Cells in a thread of liquid pass through two laser beams inside this part, while lenses all round collect their light.

Heights are from the face of the nozzle that it stands on.

- Flow: 3 ml of water a minute, with particles up to 50 µm. The pressure drop should stay below 0.5 bar.
- Light at 488 to 700 nm crosses at 11.
- Below: a seat of 3.05 bore up to 1.2, then an O-ring 3 × 1 in a 4.6 housing up to 2.5. A bush of 3.05 bore is glued on from 2.5 to 6.5.
- Above: a cap with the same O-ring from 21.1 to 22.4, and a 3.4 bore that ends at 25.1.
- Both O-rings are pushed on over the upper end.
- Flushed daily with detergent and dilute bleach.

Quartz passes the blue light with very little glow of its own and shrugs off bleach. It is drawn as tube, which gives a smooth bore without any machining inside, then cut and ground at the ends.

The 0.2 bore is four times the largest particle. Over 24.5 mm, 3 ml/min drops 128·µ·L·Q/(π·d⁴) = 0.31 bar. A 0.15 bore would already drop about 1 bar.

The outside is 3 mm and round, to suit the O-rings: in their 4.6 housings the 1 mm cord is squeezed to 0.8. Flat sides would bend the light less, but couldn't be sealed this way. Nothing rigid is pressed onto the glass.

A length of 24.5 passes through the upper O-ring and still ends 0.6 short of the cap's floor, so tightening the cap can't load it endways. The upper end is ground to a taper, 0.3 by 0.5, that leads it into both O-rings.

CAD program (build123d, mm):

```python
"""Capillary."""

from build123d import *

BLOCK = (63, 60, 40)
CELL_TOP = 21
CAP_PILOT = (10, 2)
CAPILLARY = 3
CAPILLARY_BORE = 0.2
CAPILLARY_SEAT = 4
CAPILLARY_L = BLOCK[2] - CAP_PILOT[1] - CELL_TOP + 2 * CAPILLARY_SEAT - 0.5
CAPILLARY_TIP = [(CAPILLARY / 2, CAPILLARY_L - 0.5), (CAPILLARY / 2 - 0.3, CAPILLARY_L)]  # leads into both O-rings
profile = [(CAPILLARY_BORE / 2, 0), (CAPILLARY / 2, 0), *CAPILLARY_TIP, (CAPILLARY_BORE / 2, CAPILLARY_L)]

with BuildPart() as part:
    with BuildSketch(Plane.XZ):
        Polygon(profile, align=None)
    revolve(axis=Axis.Z)

result = part.part
```
